- Holds a mower's keypad board in the sloping tail and keeps rain off it.
- Datum: centre of the keypad film's underside at z = 0, z up, y along the keypad.
- Film: 47 x 118 mm, corners 4 mm, stuck on top as the lid. Under it lies a rubber key mat with a web 42.2 x 113.2 mm, 1 mm thick. The film's windows for ten keys, two lamps and a display are closed from below by the mat and the display's glass, both glued to it.
- Tail (ASA): a recess for the film's outline with its ledge at z = -1.5, and an opening of 41.7 x 112.7 mm through it. 30 mm is free below z = 0.
- Board: 36.6 x 107 mm, underside at z = -6.6; two 2.2 mm screws at x = -13.5, y = ±12.5. Its plug and lead need 14 mm beneath.
- Lead: leaves downward at x = 8, y = 0 through a grommet for a 10 mm hole in a 3.5 mm wall. The grommet stands out 2 mm inside and 1.5 mm outside.
- Keys lie at y = ±25 and ±43; presses up to 30 N.
- Sun, rain, hose water. 20,000 a year.

The space behind the film must be a closed box with a single way out for the lead. I mould it as a tray in ASA, the tail's own material, so the two glue well and age alike in the sun.

A flange 2.2 mm thick fills the tail's recess, once the recess is deepened as below. The film sticks to its rim, 2.2 mm wide, and the mat's web lies in a 1 mm step inside it. The tub hangs through the opening with about 0.3 mm to spare all round and is 24.5 mm deep, which leaves 16.1 mm under the board for plug and lead, and 14.1 mm over the grommet.

The mat's step thins the flange to a neck between rim and tub. The tray hangs by this neck and the rim must fill through it. With the tail's ledge at z = -1.5 the flange could be only 1.5 mm thick and the neck 0.5 mm, which is too thin. So I ask the tail's designer to lower the ledge by 0.7 mm, to z = -2.2, which leaves 2 mm of its 2.7 mm. The flange is drawn to suit and keeps 1.2 mm at the neck; on the higher ledge the film would stand 0.7 mm proud. The step's corner is rounded by 0.3 mm against cracks, which lifts the soft mat's edge by less than 0.1 mm.

The board's two screws are both near the middle, so key presses would bend its ends. Four ribs across the tray, at y = ±22 and ±44, reach up to the board's underside close to the keys and carry the presses into the floor.

Walls are 1.8 mm. Only round the lead's hole is the floor thickened to 3.5 mm, which is what the grommet grips. The extra 1.7 mm lies on the floor's outside, since the plug is right above the hole and the grommet's end already stands 2 mm into the tub. With the floor raised on the inside of a tub 23 mm deep, 19.5 - 2 - 6.6 = 10.9 mm would be left there, 3.1 mm less than plug and lead need. The tub of 24.5 mm leaves 22.7 - 2 - 6.6 = 14.1 mm, and the grommet ends at z = -27.7, within the 30 mm that are free. The tub's inside corners are rounded by 0.6 mm or more, since sharp ones would crack first.

The model, in FreeCAD:

```python
"""Keypad tray."""

import math
import FreeCAD as App
import Part
from FreeCAD import Vector

WALL = 3.5  # of the floor round the lead's hole
DRAFT = 1
ROOT_R = 0.9
KEYPAD_X = 23.5
KEYPAD_Y = 59
TRAY_DEPTH, TRAY_WALL, PAD_BOARD_Z = 24.5, 1.8, -5
PAD_BOARD_SCREWS = [(-13.5, 12.5), (-13.5, -12.5)]
GROMMET_HOLE = 10
BOARD_T = 1.6
SOCKETS = {"at the keypad": (8, 0)}
BOSS = {2.2: (4.8, 1.75, 2.6)}


def tan(degrees):
    return math.tan(math.radians(degrees))


def outline(box, inset=0.0, z=0.0):
    """A closed wire round the box (x0, x1, y0, y1, corner radius), moved inward by inset."""
    x0, x1, y0, y1, r = box
    x0, x1, y0, y1 = x0 + inset, x1 - inset, y0 + inset, y1 - inset
    if not r:
        return Part.makePolygon([Vector(x, y, z) for x, y in ((x0, y0), (x1, y0), (x1, y1), (x0, y1), (x0, y0))])
    r -= inset
    m = r * (1 - math.sqrt(0.5))
    bends = [
        [(x0, y0 + r), (x0 + m, y0 + m), (x0 + r, y0)],
        [(x1 - r, y0), (x1 - m, y0 + m), (x1, y0 + r)],
        [(x1, y1 - r), (x1 - m, y1 - m), (x1 - r, y1)],
        [(x0 + r, y1), (x0 + m, y1 - m), (x0, y1 - r)],
    ]
    bends = [[Vector(x, y, z) for x, y in bend] for bend in bends]
    edges = []
    for bend, following in zip(bends, bends[1:] + bends[:1]):
        edges.append(Part.Arc(*bend).toShape())
        edges.append(Part.LineSegment(bend[2], following[0]).toShape())
    return Part.Wire(edges)


def prism(box, z0, z1, inset=0.0, draft=DRAFT):
    """The outline drawn from z0 to z1; it narrows on the way by the draft."""
    return Part.makeLoft([outline(box, inset, z0), outline(box, inset + abs(z1 - z0) * tan(draft), z1)], True, True)


def post(x, y, z0, z1, d, draft=0.5):
    """A boss, pin or hole from its root at z0 to its tip at z1, where it is d across."""
    root, way = Vector(x, y, z0), Vector(0, 0, math.copysign(1, z1 - z0))
    if not draft:
        return Part.makeCylinder(d / 2, abs(z1 - z0), root, way)
    return Part.makeCone(d / 2 + abs(z1 - z0) * tan(draft), d / 2, abs(z1 - z0), root, way)


def lowest_edges(solid):
    bottom = min(e.CenterOfMass.z for e in solid.Edges)
    return [e for e in solid.Edges if e.CenterOfMass.z < bottom + 0.01]


KEYPAD_EDGE = (-KEYPAD_X, KEYPAD_X, -KEYPAD_Y, KEYPAD_Y, 4)


def tray_body(w):
    bend, inset = TRAY_WALL + ROOT_R, 2.9
    tub = prism((-KEYPAD_X, KEYPAD_X, -KEYPAD_Y, KEYPAD_Y, bend + inset + 0.3), w - 1, w - TRAY_DEPTH, inset + w, 0.5)
    return tub.makeFillet(bend - w, lowest_edges(tub))


boss, pilot, _ = BOSS[2.2]
under = PAD_BOARD_Z - BOARD_T

tray = prism(KEYPAD_EDGE, 0, -2.2, 0.1).fuse(tray_body(0))  # the flange needs the tail's ledge at z = -2.2

# the inside corner between the flange and the tub
corner = []
for e in tray.Edges:
    c = e.CenterOfMass
    if abs(c.z + 2.2) < 0.01 and abs(c.x) < KEYPAD_X - 2.5 and abs(c.y) < KEYPAD_Y - 2.5:
        corner.append(e)
tray = tray.makeFillet(TRAY_WALL / 3, corner)

step = prism(KEYPAD_EDGE, -1, 1, 2.3, 0)  # for the mat's web
step = step.makeFillet(0.3, lowest_edges(step))
tray = tray.cut(tray_body(TRAY_WALL)).cut(step)

added = [post(x, y, 1 - TRAY_DEPTH, under, boss) for x, y in PAD_BOARD_SCREWS]
ribs = (22, -22, 44, -44)
for y in ribs:  # ribs under the keys
    added.append(prism((-KEYPAD_X + 4, KEYPAD_X - 4, y - 0.8, y + 0.8, 0), 1 - TRAY_DEPTH, under, draft=0.6))
added.append(post(*SOCKETS["at the keypad"], 1 - TRAY_DEPTH, TRAY_WALL - WALL - TRAY_DEPTH, GROMMET_HOLE + 4.5))  # outside, clear of the plug
tray = tray.fuse(added)

# the feet of the round bosses, and the ribs' sides along the floor and up the walls
feet = []
for e in tray.Edges:
    c = e.CenterOfMass
    if -TRAY_DEPTH - 1 < c.z < under - 1 and (e.isClosed() or any(abs(c.y - y) < 1 for y in ribs)):
        feet.append(e)
tray = tray.makeFillet(TRAY_WALL / 3, feet)

for x, y in PAD_BOARD_SCREWS:
    tray = tray.cut(post(x, y, under + 1, under - 7, pilot - 0.1))
tray = tray.cut(post(*SOCKETS["at the keypad"], -TRAY_DEPTH - WALL, WALL + 1 - TRAY_DEPTH, GROMMET_HOLE, 0))

result = tray
Part.show(result)
```
